- One per cart, 20 a year: a shelf for a power station with a backpack on top, 7.5 kg together, with bumps to 3 g.
- Datum: underside of the shelf; centre line x = 0; y = 0 at the front supports, y forward.
- Supports: four pillars, 16 mm across, M5 threads, at (±110, 0) and (±110, −107).
- Power station: 288 × 185 mm, centred at (−22, −117). Below 105 mm its rear controls lie between x −64 and 82; they start 23 mm up.
- Two stop angles on the shelf: M4 holes at (−60, −12), (16, −12), (134.5, −79), (134.5, −155).
- Side panels: inner faces at x ±175, M4 holes 21 mm up at y −202, −102 and 0.
- Corner angles at the rear: M4 holes at x ±161, 48 and 88 mm up.
- A post stands ahead, its face at y 25.5.

The shelf needs edges on all four sides, so I fold it from one 3 mm sheet. 5052-H32 takes the bend, 4.5 mm at the sheet's middle, without cracking. The walls end 8 mm short of each corner, which keeps the folds from colliding and saves welding.

The tray is 350 × 239 mm, and its front stays 5.5 mm from the post. The side walls are only 30 mm high, since the panels screw to them. The front wall is 60 mm.

The rear wall rises 103 mm to meet the corner angles. Its middle is cut down to 19 mm over a width of 220 mm, so a hand reaches every control while a lip still stops the power station.

The power station's centre lies 10 mm behind the rear pillars, so without the backpack the front screws hold the shelf down. The floor has 5.5 mm holes for the pillars and 4.5 mm holes for the stop angles.

The model, in CadQuery:

```python
"""Tray. Its underside is at z = 0; the front supports, y = 0 in the brief, are at y = -228 here."""

import cadquery as cq

CLEAR = {2: 2.4, 2.5: 2.9, 3: 3.4, 4: 4.5, 5: 5.5, 6: 6.6, 8: 9.0}


def both(*points):
    """Each point on the left, then on the right."""
    return [(side * p[0], *p[1:]) for side in (-1, 1) for p in points]


TRAY_Z, TRAY_T, TRAY_X, TRAY_Y, TRAY_H, TRAY_LIP, TRAY_GAP = 200, 3, 175, (-447, -208), 103, 19, 110
TRAY_SIDE = 30
TRAY_FRONT = 60
TRAY_FEET, PANEL_SCREW_Y, PANEL_SCREW_Z = both((110, -228), (110, -335)), (-430, -330, -228), 21
STATION = (288, 185, 194)
STATION_AT = (-22, -345, TRAY_Z + TRAY_T)
CORNER_HOLE = 14
CORNER_SCREW_Z = (48, 88)
BATTERY = (210, 165, 62)
BATTERY_Y = 122.5
CHOCK_Y = BATTERY_Y - BATTERY[1] / 2
CHOCK_SCREWS = both((38, CHOCK_Y - 12))


def channel(plane, start, end, start_height, end_height, t, bend):
    """The profile of a sheet bent up at both ends, with that outer bend radius."""
    return (
        plane.moveTo(start, start_height)
        .lineTo(start, bend)
        .tangentArcPoint((start + bend, 0), relative=False)
        .lineTo(end - bend, 0)
        .tangentArcPoint((end, bend), relative=False)
        .lineTo(end, end_height)
        .lineTo(end - t, end_height)
        .lineTo(end - t, bend)
        .tangentArcPoint((end - bend, t), relative=False)
        .lineTo(start + bend, t)
        .tangentArcPoint((start + t, bend), relative=False)
        .lineTo(start + t, start_height)
        .close()
    )


def spread(places, points):
    """Where the points of a piece lie at each of its places."""
    return [(at * cq.Location(p)).toTuple()[0][:2] for at in places for p in points]


CHOCK_HOLES = [(x, y - CHOCK_Y, 0) for x, y in CHOCK_SCREWS]
STATION_CHOCKS = [
    cq.Location((STATION_AT[0], STATION_AT[1] + STATION[1] / 2 + 0.5, 0), (0, 0, 1), 180),
    cq.Location((STATION_AT[0] + STATION[0] / 2 + 0.5, STATION_AT[1], 0), (0, 0, 1), 90),
]
REAR_WALL_SCREWS = both(*[(TRAY_X - CORNER_HOLE, z) for z in CORNER_SCREW_Z])

t, r, (rear, front) = TRAY_T, 1.5 * TRAY_T, TRAY_Y
inset, bend = 2 * t + 2, r + t / 2

lengthwise = channel(cq.Workplane("YZ"), rear, front, TRAY_H, TRAY_FRONT, t, bend).extrude(TRAY_X - inset, both=True)
crosswise = channel(
    cq.Workplane("XZ", origin=(0, front - inset, 0)), -TRAY_X, TRAY_X, TRAY_SIDE, TRAY_SIDE, t, bend
).extrude(front - rear - 2 * inset)

gap = (
    cq.Workplane("XY")
    .box(2 * TRAY_GAP, t, TRAY_H - TRAY_LIP, centered=(True, False, False))
    .edges("|Y and <Z")
    .fillet(4)
    .translate((0, rear, TRAY_LIP))
)

feet_holes = cq.Workplane("XY").pushPoints(TRAY_FEET).circle(CLEAR[5] / 2).extrude(t)
chock_holes = cq.Workplane("XY").pushPoints(spread(STATION_CHOCKS, CHOCK_HOLES)).circle(CLEAR[4] / 2).extrude(t)
rear_holes = cq.Workplane("XZ", origin=(0, rear, 0)).pushPoints(REAR_WALL_SCREWS).circle(CLEAR[4] / 2).extrude(-t)
side_holes = (
    cq.Workplane("YZ")
    .pushPoints([(y, PANEL_SCREW_Z) for y in PANEL_SCREW_Y])
    .circle(CLEAR[4] / 2)
    .extrude(TRAY_X, both=True)
)

result = (
    lengthwise.union(crosswise)
    .cut(gap)
    .cut(feet_holes)
    .cut(chock_holes)
    .cut(rear_holes)
    .cut(side_holes)
)
```
